Picture books stand on this shelf, 5 kg on each side of a central divider, in a cart that children use from both long faces. Sag is limited to 3 mm.

Measure from the shelf's centre. The cart's end panels face each other at 230 mm either way along its length. Each has a groove 3 mm deep, 9.5 mm high and 309 mm long to carry the shelf's end. Screws of 4 mm pass through the panels 126 mm either side of the centreline and enter the shelf by 24.5 mm.

Along each long edge stands a rail, 9 mm thick and 80 mm high, its middle 147.5 mm from the centreline. The rails are held at the end panels and have a pilot for a 4 mm countersunk screw in the foot at mid-length. Below is an open bin where hands reach in. Yearly need: 5,000.

A 9 mm MDF board fits the grooves, but across 460 mm it is limber: under 100 N it would sag 2.5 mm by itself, before any creep. The rails are far stiffer, so I hang the shelf on them. One countersunk hole under each rail, at mid-length, takes a screw that draws shelf and rail together. The sag then drops below 1 mm.

The heads are sunk 0.5 mm into the underside, clear of hands in the bin beneath.

The board is 308 × 466 mm, so its ends reach the groove floors. Its long edges are rounded 2 mm; the rails' outer faces lie 2 mm in from the edge, just where the flat begins. Two 3 mm pilots in each end sit in the middle of the thickness and are 25.5 mm deep. The shelf is sawn, bored in a jig and painted white.

The model, in CadQuery:

```python
"""Upper shelf."""

import cadquery as cq

SPAN = 460  # between the sides
BOARD_T = 9  # one MDF sheet for sides, shelves, dividers and rails
EDGE_R = 2
UPPER_W = 308  # each shelf is one board that serves both faces
HOUSING = 3
BOARD_L = SPAN + 2 * HOUSING
RAIL_SETBACK = 2
# into a board's edge; the pilot clears the core, so it doesn't wedge
FRAME_SCREW_LENGTH, FRAME_SCREW_HEAD, FRAME_SCREW_CLEARANCE, FRAME_SCREW_PILOT = 30, 7, 4.5, 3
SINK = 0.5  # countersunk heads lie below the face
SINK_R = FRAME_SCREW_HEAD / 2 + SINK
SPARE = 1  # a blind hole's depth beyond what goes into it
UPPER_SCREWS = (-126, 126)
RAIL_INSET = RAIL_SETBACK + BOARD_T / 2  # from its shelf's edge
UPPER_RAIL_HOLES = [(s * (UPPER_W / 2 - RAIL_INSET), 0) for s in (-1, 1)]  # a screw from below draws each rail's middle on its shelf
FOOT_PILOT = FRAME_SCREW_LENGTH + SINK - BOARD_T + SPARE
END_PILOT = FOOT_PILOT + HOUSING


def board(width, screws):
    """A cross member along y, with its long edges rounded and both ends bored."""
    strip = cq.Workplane("XY").box(width, BOARD_L, BOARD_T).edges("|Y").fillet(EDGE_R)
    for end in ("<Y", ">Y"):
        strip = (
            strip.faces(end)
            .workplane(origin=(0, 0, 0))
            .pushPoints([(x, 0) for x in screws])
            .hole(FRAME_SCREW_PILOT, END_PILOT)
        )
    return strip


width = UPPER_W
screws = UPPER_SCREWS
from_below = UPPER_RAIL_HOLES

result = (
    board(width, screws)
    .faces("<Z")
    .workplane(origin=(0, 0, 0))
    .pushPoints(from_below)
    .cskHole(FRAME_SCREW_CLEARANCE, 2 * SINK_R, 90)
)
```
